A drone's rear power board must stay dry when the machine is hosed down. Design the lid that closes over it. Heights are from the underside of the 1.9 mm tray; plan sizes are from the board's middle.

- Board: 76 × 144 mm. Leads cross above it up to 44 mm.
- Terminals stand 60 mm to each side, and 4 mm from the middle on the side away from the battery. Each row needs 43 mm to its cable entry, for ring lugs whose leads lie 27 mm up.
- Three bought split entries, one on each side and one toward the battery. Each has a groove for a 2 mm wall, 60 mm wide at the foot, closing 3.5° a side, up to 43 mm high. Its lips stand 3 mm out from both faces of the wall, 63 mm wide and up to 46 mm high.
- Foam gasket on the tray, 3 mm thick, to be squeezed to 2 mm.
- Tray nuts: M4, at ±37 and ±117 mm.
- A bought M32 vent, whose thread reaches 8 mm down. No high lead passes within 25 mm of a point 18 mm toward the battery and 46 mm to the left, seen from the battery.
- Room: 248 mm wide, 90 mm high.
- 250 a year, 0 to 50 °C.

Cables stay laid while the lid goes on, so it has to slide straight down over the entries. That makes it a five-sided box, open below, with three tapered notches that wedge into the entries' grooves. It is moulded in ASA, which stands sun and heat, with 2 mm walls to suit the grooves and 1° of draft.

The terminals set the plan. Side walls centred 107 mm out leave 47 mm to the outer rows, and the wall toward the battery leaves 49 mm. The entries reach 4 mm inward from the middle of each wall, and 27 mm up the draft takes another 0.5 mm, so the lugs keep 42.5 and 44.5 mm. The side rows are 0.5 mm short: the side walls and their entries must move out to 107.5 mm, while the screws stay at 117 mm. The box measures 92 × 216 mm at its base. Its top is at 50 mm, so the ceiling clears the leads by 4 mm.

A 3 mm rim spreads the load on the foam. Four round lugs stand directly on the tray and stop the rim with the gasket at 2 mm, however hard the screws are turned.

A 32.3 mm hole in the top takes the vent, so that cooling air does not suck water past the seals. It lies where no high lead crosses, because the vent's thread reaches down to 42 mm.

The part in CadQuery (millimetres):

```python
"""Tail box. z = 0 is the tray's underside; x runs away from the battery, and the board's middle is at x = 95, y = 0."""

import math
import cadquery as cq

RIGHT = (0, -1, 0)
BOTH = (1, -1)
CLEARANCE = {3: 3.4, 4: 4.5, 5: 5.5, 6: 6.6, 8: 8.4}


def tan(degrees):
    return math.tan(math.radians(degrees))


SHEET = 1.9
POWER_BOARD_X = 95
BOX_X, BOX_HALF, BOX_TOP, BOX_WALL, BOX_CORNER, BOX_DRAFT = (49, 141), 108, 50, 2, 8, 1
BOX_RIM = 3
BOX_FOOT = SHEET + 2
BOX_LUG, BOX_LUG_TOP = 10, SHEET + 5
BOX_SCREWS = [(x, sy * (BOX_HALF + 9)) for x in (58, 132) for sy in BOTH]
ENTRY, ENTRY_LIP = (63, 46), 3  # width and top
NOTCH_WIDTH, NOTCH_LEAN = 60, 3.5  # the notch that takes it
ENTRY_PLANES = [
    cq.Plane((POWER_BOARD_X, side * (BOX_HALF - BOX_WALL / 2), 0), (-side, 0, 0), (0, side, tan(BOX_DRAFT)))
    for side in BOTH
]
ENTRY_PLANES.append(cq.Plane((BOX_X[0] + BOX_WALL / 2, 0, 0), RIGHT, (-1, 0, tan(BOX_DRAFT))))
BREATHER = (32, 1.5, 8)
BREATHER_AT = (77, 46)

BOX_LENGTH = BOX_X[1] - BOX_X[0]
BOX_MIDDLE = sum(BOX_X) / 2


def drafted_pad(length, width, corner, height, draft):
    """A round-cornered pad that has its sizes at z = 0, and narrows upward."""
    less = height * tan(draft)
    foot = cq.Sketch().rect(length, width).vertices().fillet(corner)
    top = cq.Sketch().rect(length - 2 * less, width - 2 * less).vertices().fillet(corner - less)
    return cq.Workplane("XY").placeSketch(foot, top.moved(cq.Location((0, 0, height)))).loft(ruled=True)


def box_body(inset=0):
    below = cq.Workplane("XY").box(2 * BOX_LENGTH, 4 * BOX_HALF, BOX_FOOT + 1, centered=(True, True, False))
    return (
        drafted_pad(BOX_LENGTH - 2 * inset, 2 * (BOX_HALF - inset), BOX_CORNER - inset, BOX_TOP - inset, BOX_DRAFT)
        .faces(">Z").edges().fillet(2 * BOX_WALL - inset)
        .cut(below.translate((0, 0, -1)))
        .translate((BOX_MIDDLE, 0, 0))
    )


def make_tail_box():
    # rim, open at the entries
    box = (
        cq.Workplane("XY", origin=(BOX_MIDDLE, 0, BOX_FOOT))
        .box(BOX_LENGTH + 2 * BOX_RIM, 2 * (BOX_HALF + BOX_RIM), BOX_WALL, centered=(True, True, False))
        .edges("|Z").fillet(BOX_CORNER + BOX_RIM)
    )
    for plane in ENTRY_PLANES:
        box = box.cut(cq.Workplane(plane).box(ENTRY[0] + 0.6, 2 * ENTRY[1], 4 * BOX_RIM))

    box = box.union(box_body())

    # screw lugs
    for x, y in BOX_SCREWS:
        inner = math.copysign(BOX_HALF - 1, y)
        lug = (
            cq.Workplane("XY", origin=(x, (inner + y) / 2, BOX_FOOT))
            .rect(BOX_LUG, abs(y - inner))
            .extrude(BOX_LUG_TOP - BOX_FOOT)
        )
        boss = cq.Workplane("XY", origin=(x, y, SHEET)).circle(BOX_LUG / 2).extrude(BOX_LUG_TOP - SHEET)
        screw = cq.Workplane("XY", origin=(x, y, SHEET)).circle(CLEARANCE[4] / 2).extrude(BOX_LUG_TOP)
        box = box.union(lug).union(boss).cut(screw)

    box = box.cut(box_body(BOX_WALL))

    breather = (
        cq.Workplane("XY", origin=(*BREATHER_AT, BOX_TOP))
        .circle((BREATHER[0] + 0.3) / 2)
        .extrude(-BOX_WALL)
    )
    box = box.cut(breather)

    # entry notches
    height = ENTRY[1] - ENTRY_LIP
    low_half = NOTCH_WIDTH / 2
    high_half = low_half - height * tan(NOTCH_LEAN)
    for plane in ENTRY_PLANES:
        notch = (
            cq.Workplane(plane)
            .polyline([(-low_half, 0), (low_half, 0), (high_half, height), (-high_half, height)])
            .close()
            .extrude(BOX_WALL, both=True)
        )
        box = box.cut(notch)
    return box


result = make_tail_box()
```
